Behind a servo motor's rear bearing sits a sensor board that reads a magnet on the shaft. One part must carry the board and also hold the bearing in place. Datum: the rear face of the bearing's outer ring, which is flat from 29.8 to 33.8 across.

- The bearing's sleeve, bore 35.017, runs on to 2.5, level with the shield's rear face.
- M3 threads in that face at radius 23, at 60°, 180° and 300°.
- An earth screw at radius 25 and 0°, with an 8 mm head, must stay free.
- Turning inside: a circlip 21.5 across, and a magnet holder 14 across that ends at 17.
- Board: 38 across, underside at 19.3, three M2.5 screws at radius 15.7 and 25°, 155° and 270°. Its sensor must sit within 0.25 of the axis.
- The bearing pushes back with 240 N.
- Bearing widths vary by about 0.1.
- 20,000 motors a year, one each.

Everything here hangs on one axis, so the part is turned, from hollow 6061 bar, and then milled and drilled.

A 34.99 pilot fits the bearing's sleeve, and a recess of 38.15 takes the board. The two plays add up to about 0.09 off centre, well inside 0.25, and nobody has to adjust anything.

The pilot's end presses on the bearing. Its inside is relieved to 30.5 there, so that it touches only the outer ring's flat. The flange stands 0.3 off the shield: whatever the bearing's width, the three screws load the ring and not the shield. The flange is 54 across and 4 thick, and carries the 240 N to the screws.

A flat at 20.3 from the axis leaves 0.7 beside the earth screw's head. The 40 tower has a 26 bore, which clears the circlip and leaves 7 of wall for the board's threads. With the board on top, it shuts in all that turns.

The part in build123d (millimetres):

```python
"""Encoder body."""

from math import cos, radians, sin, tan
from build123d import *

JOURNAL_END_AT = 100.5
REAR_BEARING, REAR_BEARING_AT = (15, 35, 11), 86.5  # 6202-2Z/C3 with polyurea grease, fixed
CLIP_AT, SHIELD_END_AT = REAR_BEARING_AT + REAR_BEARING[2], 100
SLEEVE_LIP = (30.5, 1.5)
M3_HOLE = 3.4
CLAMP_GAP = 0.3  # under the body's flange, so that its screws bear on the outer ring whatever the ring's width
BODY_PILOT_D, BODY_BORE, BODY_D, BODY_FLANGE, BODY_FLAT = 34.99, 26, 40, (54, 4), 20.3  # the flat leaves the earth screw free
BODY_SCREW_R = 23
BODY_SCREWS = (60, 180, 300)
HOLDER_L = 14
SENSOR_GAP = 1.2
SENSOR_H = 1.1
BOARD_AT = JOURNAL_END_AT + HOLDER_L + SENSOR_GAP + SENSOR_H
BOARD_RECESS = (38.15, 1)
BOARD_SCREW_R = 15.7
BOARD_SCREWS = (25, 155, 270)
M25_THREAD = 5.5
UP = (Align.CENTER, Align.CENTER, Align.MIN)


def polar(r, angle, z=0):
    return (r * cos(radians(angle)), r * sin(radians(angle)), z)


def turned(points, mode=Mode.ADD):
    """Revolves a half section of (radius, z) points about z, in the part that is being built."""
    half = Face(Wire.make_polygon([(r, 0, z) for r, z in points]))
    return revolve(half, Axis.Z, mode=mode)


def tapped(d, pitch, depth, at, way):
    """A blind tapped hole: the thread at its major diameter, then the tap drill and its point."""
    core, deep = (d - pitch) / 2, depth + 1.6 * pitch
    half = Face(Wire.make_polygon([(0, 0, 0), (d / 2, 0, 0), (d / 2, 0, depth), (core, 0, depth), (core, 0, deep), (0, 0, deep + core * tan(radians(20)))]))
    add(Plane(at, z_dir=way) * Solid.revolve(half, 360, Axis.Z), mode=Mode.SUBTRACT)


BODY_UNDER, BODY_FLOOR = SHIELD_END_AT + CLAMP_GAP - CLIP_AT, BOARD_AT - CLIP_AT
BODY_TOP, BODY_L = BODY_UNDER + BODY_FLANGE[1], BODY_FLOOR + BOARD_RECESS[1]
BODY_OUTSIDE = [  # radius and z from the bearing: pilot, flange, tower
    (BODY_PILOT_D / 2 - 0.3, 0), (BODY_PILOT_D / 2, 0.3), (BODY_PILOT_D / 2, BODY_UNDER), (BODY_FLANGE[0] / 2, BODY_UNDER), (BODY_FLANGE[0] / 2, BODY_TOP), (BODY_D / 2, BODY_TOP), (BODY_D / 2, BODY_L)]
BODY_INSIDE = [  # the board's recess with its lead-in, the magnet's room, and a relief that leaves only the outer ring to bear on
    (BOARD_RECESS[0] / 2 + 0.3, BODY_L), (BOARD_RECESS[0] / 2, BODY_L - 0.3), (BOARD_RECESS[0] / 2, BODY_FLOOR), (BODY_BORE / 2, BODY_FLOOR),
    (BODY_BORE / 2, (SLEEVE_LIP[0] - BODY_BORE) / 2), (SLEEVE_LIP[0] / 2, 0)]

with BuildPart() as body:
    turned(BODY_OUTSIDE + BODY_INSIDE)
    with Locations((BODY_FLAT, 0)):
        Box(BODY_D, BODY_FLANGE[0], BODY_TOP, align=(Align.MIN, Align.CENTER, Align.MIN), mode=Mode.SUBTRACT)
    with Locations(*[polar(BODY_SCREW_R, a) for a in BODY_SCREWS]):
        Cylinder(M3_HOLE / 2, BODY_TOP, align=UP, mode=Mode.SUBTRACT)
    for a in BOARD_SCREWS:
        tapped(2.5, 0.45, M25_THREAD, polar(BOARD_SCREW_R, a, BODY_FLOOR), (0, 0, -1))

result = body.part
```
